Design the cover that closes the hollow underside of a toy robot's claw. With the middle of the opening's wrist end as datum, the opening is 16.9 mm wide there, widens to 30.8 mm between 15.4 and 17.8 mm along, and narrows to 15.5 mm at its far end, 35.1 mm along; a 4.8 mm boss for a 2.3 mm screw stands inside, 21.1 mm along, its tip 3.8 mm in from the claw's lower face. The screw's head is 4.4 mm across and 1.9 mm high and must not stand out, the claw carries nothing but gets handled and dropped, and each toy has two, so 200,000 a year are needed.

Nothing loads this lid, so one screw and a close fit will do. It is a 1.6 mm plate in moulded ABS, following the opening with 0.1 mm of play, so the claw's own walls keep it from turning.

The boss ends 3.8 mm inside the claw, and the lid uses that depth. A 7.8 mm tube rises from the plate and takes the boss's tip in a 5 mm socket, 1.2 mm deep. The socket's floor stops on the boss when the outer face is flush, so the opening needs no ledge. Under the floor, 1.6 mm of plastic carries the screw head. The head lies in a 5.2 mm well, 2.2 mm deep, and so stays about 0.3 mm below the surface.

CAD program (FreeCAD, mm):

```python
"""Claw lid.

The middle of the opening's wrist end lies at (0, -20.9, -7). The claw runs from there to -y, and z points from its lower face into it.
"""

import math
import FreeCAD as App
import Part
from FreeCAD import Vector

THIN = 1.6  # the lid's plate and the claw's walls
DRAFT = 1.0
PLAY = 0.1  # on each side of a running or slip fit
CLEAR_D = 2.6
BOSS_D, TUBE_D, WELL_D = 4.8, 7.8, 5.2
SPIGOT, SEAT = 1.2, 1.6  # a boss enters its tube by SPIGOT; SEAT of plastic lies under the head
WRIST = 19.2
CLAW = [(9.5, -WRIST - PLAY), (17, -36), (17, -39), (7.3, -61)]
CLAW_HALF = 7
CLAW_TONGUE = -57.6
CLAW_SCREW_Y = -42
DOWN = Vector(0, 0, -1)


def slope(depth, angle=DRAFT):
    return abs(depth) * math.tan(math.radians(angle))


def both_sides(points):
    """A closed outline from its right half."""
    return [*points, *((-x, y) for x, y in reversed(points) if x)]


def inward(start, end):
    """The inward normal of a side of an anticlockwise outline."""
    return Vector(0, 0, 1).cross(end - start).normalize()


def moved_in(points, by):
    """The outline, anticlockwise, with every side moved inward."""
    corners = [Vector(*p) for p in points]
    if sum(a.cross(b).z for a, b in zip(corners, corners[1:] + corners[:1])) < 0:
        corners.reverse()
    moved = []
    for before, here, after in zip(corners[-1:] + corners[:-1], corners, corners[1:] + corners[:1]):
        a, b = inward(before, here), inward(here, after)
        moved.append(here + (a + b) * (by / (1 + a.dot(b))))
    return moved


def rounded(points, corner, z):
    """The outline at height z, with round corners."""
    centres = [Vector(p.x, p.y, z) for p in moved_in(points, corner)]
    arcs = []
    for before, here, after in zip(centres[-1:] + centres[:-1], centres, centres[1:] + centres[:1]):
        a, b = inward(before, here), inward(here, after)
        middle = (a + b).normalize()
        arcs.append((here - a * corner, here - middle * corner, here - b * corner))
    edges = []
    for arc, following in zip(arcs, arcs[1:] + arcs[:1]):
        edges.append(Part.Arc(*arc).toShape())
        edges.append(Part.LineSegment(arc[2], following[0]).toShape())
    return Part.Wire(edges)


def pad(points, start, end, corner):
    """An outline drawn out from start to end, narrowing by DRAFT, with round corners."""
    inset = slope(end - start)
    near = rounded(points, corner, start)
    far = rounded(moved_in(points, inset), corner - inset, end)
    return Part.makeLoft([near, far], True, True)


def rod(joint, diameter, start, end):
    """A round of that diameter at start, widening toward end by DRAFT."""
    length = end - start
    return Part.makeCone(diameter / 2, diameter / 2 + slope(length), length, joint + DOWN * start, DOWN)


def well(joint, length):
    """The bores of a tube: socket for the boss, clearance hole, and well for head and driver."""
    socket = BOSS_D / 2 + PLAY
    lead_in = Part.makeCone(socket + 0.3, socket, 0.3, joint - DOWN * SPIGOT, DOWN)
    bores = [
        Part.makeCylinder(socket, SPIGOT - 0.3, joint + DOWN * (0.3 - SPIGOT), DOWN),
        Part.makeCylinder(CLEAR_D / 2, SEAT, joint, DOWN),
        Part.makeCone(WELL_D / 2, WELL_D / 2 + slope(length, 0.6), length - SEAT, joint + DOWN * SEAT, DOWN),
    ]
    return lead_in.multiFuse(bores)


CLAW_JOINT = Vector(0, CLAW_SCREW_Y, 2.2 + SEAT - CLAW_HALF)


def claw_room(inset=0.0):
    (x0, y0), (x1, y1) = CLAW[2:]
    return moved_in(both_sides([*CLAW[:3], (x0 + (x1 - x0) * (CLAW_TONGUE - y0) / (y1 - y0), CLAW_TONGUE)]), THIN + inset)


# It shuts the claw from below
plate = pad(claw_room(PLAY), -CLAW_HALF, THIN - CLAW_HALF, corner=0.8)
part = plate.fuse(rod(CLAW_JOINT, TUBE_D, -SPIGOT, 3)).removeSplitter()
part = part.cut(well(CLAW_JOINT, 5))

result = part.removeSplitter()
Part.show(result)
```
